A 400 W servo motor in a robot's wrist drives a belt, and this part holds the motor and lets the fitter tension that belt by moving it ±2 mm toward or away from the other pulley. The motor has a 60 mm square flange, a 50 mm pilot 3 mm high and four M4 screws on a 70 mm circle, which reach 4 mm past the flange. It hangs through a window of 78 x 66 mm. Round the window the housing offers a milled face of 78 x 102 mm with 16 mm corners, the short side along the belt, and four M5 threads at ±18 mm along the belt and ±41 mm across it from the motor's middle position. The belt's pull peaks near 130 N, 20 mm in front of the part. Needed: 400 a year.

The motor must slide with its screws tight and lock with others, so it gets a flat plate of its own between motor and housing. The load is small: 130 N × 20 mm is under 3 N m. A 4 mm S235 plate carries that and gives the motor's M4 screws 4 mm of steel thread, all that they can reach. Aluminium would hold such short threads less well.

The plate is 72 x 100 mm, which leaves room to move by 2 mm each way within the milled face. Four slots for M5, 5.5 mm wide and 4 mm longer than that, run along the belt. The central hole is 50.3 mm and takes the motor's pilot with slight play; the belt's tension is set by hand, so a tighter fit gains nothing.

Everything is cut by laser in one go, then tapped in a jig and zinc plated against rust.

The part in CadQuery (millimetres):

```python
"""J5 motor plate; J5 is the wrist joint that the belt drives.

The origin is on the other pulley's axis. X runs along the belt, and the motor's middle position is x = -210, z = 0.
The plate lies on the housing's milled face at y = -74, and the motor's shaft points to -Y.
"""

import cadquery as cq

CLEARANCE = {3: 3.4, 4: 4.5, 5: 5.5, 6: 6.6, 8: 9, 10: 11, 12: 13.5, 16: 20}

MOTOR_CIRCLE = 70
MOTOR_SCREW = 4
MOTOR_PILOT = 50
MOTOR_PLATE = 4
PLATE_PLAY = 0.3
SLOT_TRAVEL = 4
J5_SEAT = -74
J5_CENTRES = 210
J5_PLATE = (72, 100, 16)
J5_PLATE_BOLTS = (36, 82)

seat = cq.Workplane("XZ", origin=(-J5_CENTRES, J5_SEAT, 0))
width, height, corner = J5_PLATE

plate = (
    seat.rect(width, height)
    .extrude(MOTOR_PLATE)
    .edges("|Y")
    .fillet(corner)
    # motor pilot
    .copyWorkplane(seat)
    .circle((MOTOR_PILOT + PLATE_PLAY) / 2)
    .cutBlind(MOTOR_PLATE)
    # slots for the plate's screws, along the belt
    .copyWorkplane(seat)
    .rarray(*J5_PLATE_BOLTS, 2, 2)
    .slot2D(SLOT_TRAVEL + CLEARANCE[5], CLEARANCE[5])
    .cutBlind(MOTOR_PLATE)
    # tapped holes for the motor's screws, at the thread's nominal diameter
    .copyWorkplane(seat)
    .polarArray(MOTOR_CIRCLE / 2, 45, 360, 4)
    .circle(MOTOR_SCREW / 2)
    .cutBlind(MOTOR_PLATE)
)

result = plate
```
